Design the motor shaft of a robot joint, through which the arm's wires pass. It runs at 3,030 rpm and carries 2.2 N m at most. Heights are from the output seam.

- Bearings: 40 × 52 × 7 from −2.5 mm; 30 × 42 × 7 from 35 mm, fitted from the top.
- The gear's wave generator, bore 33 mm, sits from 13 to 22 mm and must not slip.
- The rotor hub, bore just under 30 mm, is pressed on from 42 to 75.25 mm.
- Above it, a brake stack pushes upward with 320 N and must be held at 84.25 mm. Its two 1 mm shims, undersides at 80.75 and 83.25 mm, turn with the shaft and slide along it; each carries 0.85 N m.
- An encoder ring, bore 30 mm, rests on the end at 94 mm.
- A still plastic liner, 21 mm outside, runs right through. Its holder, 23.6 mm outside, reaches in from below to 1.5 mm.
- 12,000 a year.

Everything on this shaft is round and most of it is pressed on, so it is turned from quenched and tempered 42CrMo4 bar and ground at the seats. The hard steel keeps its size under repeated presses.

The diameters step so that each pressed piece stops against a shoulder or its neighbour. A 43 mm collar separates the front bearing from the wave generator. The 33.03 mm seat for the generator ends at 35 mm and forms the rear bearing's shoulder. Above that bearing the shaft drops to 29.96 mm, so the bearing passes without force.

A 23 mm bore leaves 1 mm of air round the still liner. At the lower end it opens to 35 mm to clear the liner's holder, and a 45° cone joins the two.

A circlip groove, 28.6 mm across, holds the brake stack. A keyway 4 mm wide and 1.2 mm deep runs out through the top end, so the shims' tabs slide in from above. The wall under it is still about 2.3 mm.

CAD program (build123d, mm):

```python
"""Large hollow shaft."""

import math
from types import SimpleNamespace as Sizes
from build123d import *

PRESS = 0.015
BEARING_SEAT = 0.004
EASE = 0.02
LEAD = 0.5  # lead-in chamfer
LARGE_SEAM = Sizes(name="Large", r=58, gap=13.8, rim=47, neck=43, half=2.7, band=42.5, pilot=31, bore=27, spigot=6, shoulder=6.5, cove=1.5,
                   teeth=16, odd=2.5, root=0.9, face=0.6, tip=-1.1, apex=-1.6, clamp_bore=44.6, clamp_r=56.6, clamp_w=12, screw=4, screw_l=16, screw_r=52, seat=6)
LARGE = Sizes(
    name="Large", seam=LARGE_SEAM, wall=4, blend=22, rim=35, slant=25,  # housing; rim and cap are measured from the port's axis
    cap_top=64, cap_tilt=12, cap_dome=400, cap_edge=11, cap_draft=1.5, post_r=50, posts=(45, 135, 225, 315), cap_posts=(25, 15, 15, 25),
    gear="strain wave reducer, hat type 25 with crossed roller bearing, 200 and 202 teeth, 67 N m at 2000 rpm, mean 108 N m, peak 157 N m, momentary 284 N m",
    flange_top=11, ring_low=9, gear_low=15, hat_low=34, hat_top=37, seat=43, web=7, deck=77,  # heights
    gear_r=55, race_r=42, roller=5, rollers=36, ring_r=41, pitch_r=32, seal_r=46, seal_h=5, cam=(13, 22), ball=6, balls=23,  # gear
    bolt=4, bolt_l=35, bolt_r=51, bolts=10, out_l=12, out_r=36.6, outs=16, out_seat=3.5,  # gear and flange screws
    front=(20, 26, -2.5, 7), rear=(15, 21, 35, 7), cam_r=16.5, bore_r=11.5, liner_r=10.5, gasket=(90, 1.5),  # shaft; bearings: radii, z, width
    motor="frameless servo motor set 76 x 22, 16 poles, 48 V, 1.6 N m, peak 4.5 N m, 0.11 N m/A, 3100 rpm",
    stator_r=38, air_r=26, rotor_r=20, stack=(50, 72), coil=5, poles=16,  # motor
    star_r=42.4, star_hub=25, washer_r=21, key=(4, 1.2), clip=(14.3, 1.5),  # clutch of the brake: at a friction of 0.15 it slips at 1.7 N m
    wave=Sizes(radii=(15.5, 19.4), t=0.45, count=5.5, force=320, high=5.5, free=7.9),  # that is 170 N m at the joint, 1.6 times the level arm with its load
    code_r=24, magnet_bore=16.5, sensor_at=190,  # code ring
    brake_r=44.5, brake_at=180, pin_d=6, pin_l=22, pin_head=10, pin_rib=14,  # brake pin
    board_r=53.4, board_flat=44, tie_at=12, shaft_plug=(29, -3), port_plug=(25, 21), fused_plug=(4, -44), motor_plug=(17.5, -25), reader_plug=(38, 0), plug_h=22, clip_at=315, clip_post=15, clip_d=4,  # board
    phase_wire="AWG16 silicone", phase_amps=14.5, rated=108, peak=150)  # 14.5 A x 0.11 N m/A x 101 x 2/3 in the gear; 20 A at the peak
STAR_RISE = 4.75
SHIM_T = 1
KEY_AT = 180
STAR_T = 1.5
POST_L = 20
CODE_LIP = 1
CODE_AIR = 2
ALONG_X = Rot(0, 90, 0)


def eased(corners):
    """Corners (u, v), (u, v, chamfer) or (u, v, 0, radius) as points, each with the centre of the arc that leads to it, or None."""
    path = []
    for before, corner, after in zip(corners[-1:] + corners, corners, corners[1:] + corners[:1]):
        point = Vector(corner[:2])
        if len(corner) == 2:
            path.append((point, None))
            continue
        back, on = ((Vector(other[:2]) - point).normalized() for other in (before, after))
        half = math.acos(back.dot(on)) / 2
        leg = corner[2] or corner[3] / math.tan(half)
        centre = None if corner[2] else point + (back + on).normalized() * (corner[3] / math.sin(half))
        path += [(point + back * leg, None), (point + on * leg, centre)]
    return path


def outline(corners, plane=Plane.XZ):
    path = eased(corners)
    with BuildSketch(plane) as sketch:
        with BuildLine():
            for (start, _), (end, centre) in zip(path[-1:] + path, path):
                if centre is None:
                    Line(start, end)
                else:
                    ThreePointArc(start, centre + ((start + end) / 2 - centre).normalized() * (end - centre).length, end)
        make_face()
    return sketch.sketch


def turned(corners, at=Location(), mode=Mode.ADD, arc=360):
    revolve(at * outline(corners), Axis.Z.located(at), arc, mode=mode)


def band(inner, outer, low, high, edge=0):
    return [(r, z, edge) if edge else (r, z) for r, z in ((inner, low), (outer, low), (outer, high), (inner, high))]


def star_z(s):
    return s.deck + STAR_RISE


def clip_z(s):
    return star_z(s) + STAR_T + SHIM_T


def shaft_top(s):
    return s.deck + POST_L - CODE_AIR - CODE_LIP


def stem(s):
    """Radius of the shaft above the rear bearing."""
    return s.rear[0] - EASE


def shaft_outside(s):
    """From the encoder end to the output end, without the circlip's groove."""
    rear, front, collar = s.rear[0] + BEARING_SEAT, s.front[0] + BEARING_SEAT, s.front[0] + 1.5
    shoulder, relief = s.front[2] + s.front[3], s.rear[2] + s.rear[3]
    return [(stem(s), shaft_top(s), LEAD), (stem(s), relief), (rear, relief), (rear, s.rear[2]), (s.cam_r + PRESS, s.rear[2], 0.3), (s.cam_r + PRESS, s.cam[0]),
            (collar, s.cam[0]), (collar, shoulder), (front, shoulder), (front, s.front[2], LEAD)]


def shaft_mouth(s):
    wide = s.front[0] - 2.5
    return [(wide, s.front[2], 0.3), (wide, s.front[2] + s.front[3]), (s.bore_r, s.front[2] + s.front[3] + wide - s.bore_r)]


def keyway_place(s):
    """The centre of the keyway's round end, on its floor; x runs toward the shaft's end."""
    return Rot(0, 0, KEY_AT) * Pos(stem(s) - s.key[1], 0, star_z(s) - 2 * SHIM_T) * ALONG_X * Rot(0, 0, 180)


s = LARGE

with BuildPart() as shaft:
    turned([*shaft_outside(s), *shaft_mouth(s), (s.bore_r, shaft_top(s))])
    turned(band(s.clip[0], s.cam_r, clip_z(s) - 0.1, clip_z(s) + s.clip[1]), mode=Mode.SUBTRACT)  # DIN 471 groove
    with BuildSketch(Plane(keyway_place(s))), Locations((POST_L / 2, 0)):
        SlotCenterToCenter(POST_L, s.key[0])
    extrude(amount=s.key[1] + 1, mode=Mode.SUBTRACT)

result = shaft.part
```
